- Closes the top of a wafer robot's elbow and holds the upper bearing's outer ring still. Heights in mm above the bridge that the bearing sits in, all on the elbow's axis.
- Bearing flange: 25 diameter, 1.5 thick and up to 0.04 thinner, lying on the bridge. It must be clamped with 3 kN and also centres this part.
- Inner ring and shields: top at 1.5, inside 18.2 diameter. The ring turns, and nothing may touch either.
- Shaft: 10 diameter, end at 2.5. It must be stopped after lifting 0.4. Its through bore, 5 wide at this end and 4 at the other, lets the space under this part pump down.
- Bridge: three M3 threads on a 33 circle, 120° apart. Its rounded end is 21.5 from the axis.
- Room above the bridge: 19.
- High vacuum, up to 70 °C, few particles.
- 600 a year, two per arm.

The clamping force has to reach the flange and nothing else. A recess 25.2 mm wide and 1.35 mm deep takes the 1.5 mm flange, so the cap stands 0.15 mm off the bridge. With a flange 0.04 mm thin and a recess 0.05 mm too deep, 0.06 mm of that gap is left.

Inside the recess a 19.5 mm room clears the shields, inner ring and shaft. Its roof is 2.75 mm above the cap's underside, or 2.9 mm above the bridge, which gives the shaft its 0.4 mm of lift.

All of this is round, so I turn it from 6061 bar, then drill and counterbore the three screw holes. The counterbores are 3.2 mm deep and sink the 3 mm heads, with 5.3 mm of metal left under them. At 42 mm across, the cap stays just inside the bridge's rounded end.

The model, in CadQuery:

```python
"""Cap. Closes the elbow, clamps the upper bearing's flange, and stops a lifted shaft. Origin: underside, on the elbow's axis, 0.15 above the bridge."""

import cadquery as cq

BEAM_DEPTH = 24
EAR_THICK = 8
CLEVIS_GAP = 44
BRIDGE_THICK = 8
WINDOW_D = 19.5
LEDGE = 1.5  # under the lower bearing
LEAD_IN = 0.5
EDGE_BREAK = 0.3
EAR_Z = BEAM_DEPTH - EAR_THICK
BRIDGE_Z = BEAM_DEPTH + CLEVIS_GAP
BRIDGE_TOP = BRIDGE_Z + BRIDGE_THICK
CAP_D = 42
CAP_HEIGHT = 8.5
CAP_SCREW_CIRCLE = 33
CAP_SCREW_COUNT = 3
CAP_CBORE_D, CAP_CBORE_DEPTH = 6.2, 3.2
CAP_PLAY = 0.2  # round the upper bearing's flange, which centres it
CAP_NIP = 0.15  # it stands on that flange, clear of the bridge even with the flange 0.04 thin and the recess 0.05 deep
BEARING_WIDTH = 6
BEARING_FLANGE_D, BEARING_FLANGE_THICK = 25, 1.5
SHAFT_LEAD_IN = 1  # each end stands out of its inner ring by this
LIFT = 0.4  # between the shaft's end and the cap, which is its stop
LOWER_BEARING_Z = EAR_Z + LEDGE
UPPER_BEARING_Z = BRIDGE_TOP + BEARING_FLANGE_THICK - BEARING_WIDTH
SHAFT_Z = LOWER_BEARING_Z - SHAFT_LEAD_IN
SHAFT_LENGTH = UPPER_BEARING_Z + BEARING_WIDTH + SHAFT_LEAD_IN - SHAFT_Z
CAP_Z = BRIDGE_TOP + CAP_NIP
CAP_RECESS_D, CAP_RECESS_DEPTH = BEARING_FLANGE_D + CAP_PLAY, BEARING_FLANGE_THICK - CAP_NIP
CAP_ROOM_D, CAP_ROOM_DEPTH = WINDOW_D, SHAFT_Z + SHAFT_LENGTH + LIFT - CAP_Z  # clears shield, inner ring and shaft
M3 = {"d": 3, "pitch": 0.5, "clear": 3.4, "insert": 3.65, "head": 5.5, "key": 2.5}

cap = (
    cq.Workplane("XY")
    .circle(CAP_D / 2)
    .extrude(CAP_HEIGHT)
    .edges("%CIRCLE")
    .chamfer(EDGE_BREAK)
    .faces("<Z")
    .workplane()
    .hole(CAP_RECESS_D, CAP_RECESS_DEPTH)
    .faces("<Z")
    .workplane()
    .hole(CAP_ROOM_D, CAP_ROOM_DEPTH)
    .faces("<Z")
    .edges(cq.selectors.RadiusNthSelector(0))
    .chamfer(LEAD_IN)
    .faces(">Z")
    .workplane()
    .polarArray(CAP_SCREW_CIRCLE / 2, 90, 360, CAP_SCREW_COUNT)
    .cboreHole(M3["clear"], CAP_CBORE_D, CAP_CBORE_DEPTH)
)

result = cap
```
